A motor's ground shaft end must reach the customer without a dent or rust. This piece covers it in store and transport, and comes off before use.
- Shaft: 55.02 mm in diameter, 110 mm long from its shoulder to a flat tip with a 0.8 mm chamfer; wiped with preserving oil.
- It must take knocks on the tip and from the side, when the motor is set down or swung on a hook.
- One person pushes it on and pulls it off by hand, without tools. It must not creep off by itself, and trapped air must not push it back.
- 3,000 a year.

Oil on the shaft points to nitrile rubber, moulded in one piece round a mandrel.

A bore tight over all 110 mm would be hard to pull off. So most of it is 0.5 mm larger than the shaft, and only a 12 mm band at the inner end is 0.8 mm smaller. The grip should be about 40 N, to be tested. The shaft's tip stops against the end wall with 1 mm left to the shoulder.

Rubber is thick where knocks land: an 80 mm collar near the shoulder, a 76 mm bumper round the tip and 8 mm over its end. The waist between them is 63 mm, which saves rubber and gives the hand a hold behind the bumper. A 3 mm vent runs out through a small pip, so air escapes as the cap goes on. Two grooves along the collar help the fingers.

The model, in CadQuery:

```python
"""Shaft protector. Pushed on the shaft end for transport.

z = 0 is its open end, 1 mm from the shaft's shoulder; z runs toward the shaft's tip.
"""

import cadquery as cq

END_D = 55.02
END_LENGTH = 110
PROTECTOR = ((80, 47), (63, 42), (76, 28))
PROTECTOR_PLAY, PROTECTOR_GRIP, PROTECTOR_BAND, VENT_D = 0.5, 0.8, 12, 3  # only the band grips, with about 40 N
PIP_D, PIP_LENGTH = 8, 14


def profile(points):
    """A flat outline through points (x, y) or (x, y, corner radius)."""
    outline = [p[:2] for p in points]
    sketch = cq.Sketch().polygon(outline + outline[:1])
    for x, y, *radius in points:
        if radius:
            sketch = sketch.vertices(cq.selectors.NearestToPointSelector((x, y, 0))).fillet(radius[0]).reset()
    return sketch


(collar, a), (waist, b), (bumper, c) = PROTECTOR
bore, band, floor, tip = (END_D + PROTECTOR_PLAY) / 2, (END_D - PROTECTOR_GRIP) / 2, END_LENGTH - 1, a + b + c
section = profile([
    (bore, 1), (bore + 1, 0), (collar / 2, 0, 1), (collar / 2, a - 3, 2), (waist / 2, a + 3, 2), (waist / 2, a + b - 2, 2),
    (bumper / 2, a + b + 1, 2), (bumper / 2, tip, 6), (PIP_D / 2, tip, 2), (PIP_D / 2, tip + PIP_LENGTH, 2), (VENT_D / 2, tip + PIP_LENGTH),
    (VENT_D / 2, floor), (band, floor, 1), (band, floor - PROTECTOR_BAND), (bore, floor - PROTECTOR_BAND - 2)])
cap = cq.Workplane("XZ").placeSketch(section).revolve(360, (0, 0, 0), (0, 1, 0))

# finger grooves
grooves = cq.Workplane("XY").pushPoints([(collar / 2, 0), (-collar / 2, 0)]).circle(2).extrude(a + 3)

result = cap.cut(grooves)
```
